- A vial 35 mm across is pushed forward into two claws, which must keep it from turning while its cap is tightened. This is the claw at -x.
- Datum: x = 0 midway between the claws, forward -y, z = 0 on the floor where the vial stands.
- The vial is set down at y -43 and comes to rest at y -59. The opposite claw's bare face lies at 29° to the push.
- A bought rubber strip, 10 mm wide and 2 mm thick, provides the grip and must not peel off sideways.
- The base has a tenon 7 x 8 x 3 mm at (-26.5, -65), its top edge bevelled 0.6 mm, and M3 threads at (-27.5, -54) and (-27.5, -38).
- A plate turns overhead, with its underside at z 27.
- Worst load: 120 N square to the gripping face, near its top.
- Ten a year; glass may be wet, room at 25 °C.

To centre the vial, the gripping face mirrors the opposite one at 29°. It is 12.5 mm long, enough for the 10 mm strip. The strip lies in a groove 1.5 mm deep and stands 0.5 mm proud: the rubber meets the glass, and the groove's sides stop it from creeping.

Behind that face the side runs straight at 20 mm from the middle, which leaves a vial 2.5 mm of room as it is set down. The claw is 26.2 mm high, 0.8 mm under the plate, so that it supports the vial as close to the push as it can.

Of the 120 N, 105 N acts sideways. A socket fitted to the tenon with 0.1 mm of play takes it: 105 / (8 x 2.4) = 5.5 MPa. It also tips the claw over its outer edge, 6.5 mm from two M3 screws with sunk heads: 105 x 23 / 6.5 = 370 N between them.

It is printed upright in PLA, which keeps the gripping face upright and free of support.

The model, in build123d:

```python
"""Left claw."""

from build123d import *

ADD, CUT = Mode.ADD, Mode.SUBTRACT
X, Y, Z = Vector(1, 0, 0), Vector(0, 1, 0), Vector(0, 0, 1)
M3_HOLE = (3.4, 6.2)
HORN_UP = 2
CLAMP_SIDE = 34
CLAMP_FRONT = -72
CLAMP_FLOOR = 27
CLAMP_TOP = 52
CLAW_FACE, CLAW_TIP, CLAW_SCREWS, CLAW_GRIP = [(14, CLAMP_FRONT), (14, CLAMP_FRONT + 2), (20, -59), (20, -36)], -19, [(27.5, -54), (27.5, -38)], 19.4
TENON_AT, TENON, TENON_PLAY = (26.5, -65), (7, 8, 3), 0.1  # locates a claw and takes its thrust
PAD, PAD_SUNK = (10, 2), 1.5  # rubber strip in the left claw's face
CLAW_H = CLAMP_TOP + HORN_UP - CLAMP_FLOOR - 0.8  # just under the plate, so that the vial isn't tipped over the claws


def frame(origin, z=Z, x=None):
    """A place with its z along the given way."""
    return Plane(origin=origin, x_dir=x or (Y if abs(Vector(z).X) > 0.9 else X), z_dir=z).location


def rod(d, z0, z1, places=(Location(),), mode=ADD):
    """A cylinder from z0 to z1 along the z of each place."""
    with Locations(*[p * Pos(0, 0, (z0 + z1) / 2) for p in places]):
        Cylinder(d / 2, abs(z1 - z0), mode=mode)


def screw_holes(size, seats, grip, sunk=0):
    """A clearance hole under each screw's seat and a counterbore over it."""
    rod(size[0], -grip, 0, seats, CUT)
    if sunk:
        rod(size[1], 0, sunk, seats, CUT)


def outline(points, plane=Plane.XY):
    with BuildSketch(plane) as sketch:
        with BuildLine():
            Polyline(*points, close=True)
        make_face()
    return sketch.sketch


GRIP_ENDS = [Vector(-x, y) for x, y in CLAW_FACE[1:3]]
PAD_ON_CLAW = frame((GRIP_ENDS[0] + GRIP_ENDS[1]) / 2, Z, GRIP_ENDS[0] - GRIP_ENDS[1])


def make_right_claw():
    with BuildPart() as p:
        extrude(outline([(CLAMP_SIDE - 3, CLAW_TIP), *CLAW_FACE[::-1], (CLAMP_SIDE, CLAMP_FRONT), (CLAMP_SIDE, CLAW_TIP)]), CLAW_H, dir=Z)
        chamfer(p.edges().group_by(Axis.Z)[-1].filter_by(lambda e: e.center().X < CLAW_FACE[-1][0] + 0.1), 0.6)
        screw_holes(M3_HOLE, [Pos(x, y, CLAW_GRIP) for x, y in CLAW_SCREWS], CLAW_GRIP, CLAMP_TOP)
        with BuildSketch():
            with Locations(TENON_AT):
                Rectangle(TENON[0] + 2 * TENON_PLAY, TENON[1] + 2 * TENON_PLAY)
        extrude(amount=TENON[2] + 0.6, mode=CUT)
    return p.part


with BuildPart() as p:
    add(mirror(make_right_claw(), Plane.YZ, mode=Mode.PRIVATE))
    with BuildSketch(PAD_ON_CLAW):
        Rectangle(PAD[0] + 0.3, 2 * PAD_SUNK)
    extrude(amount=CLAW_H, mode=CUT)

result = p.part
```
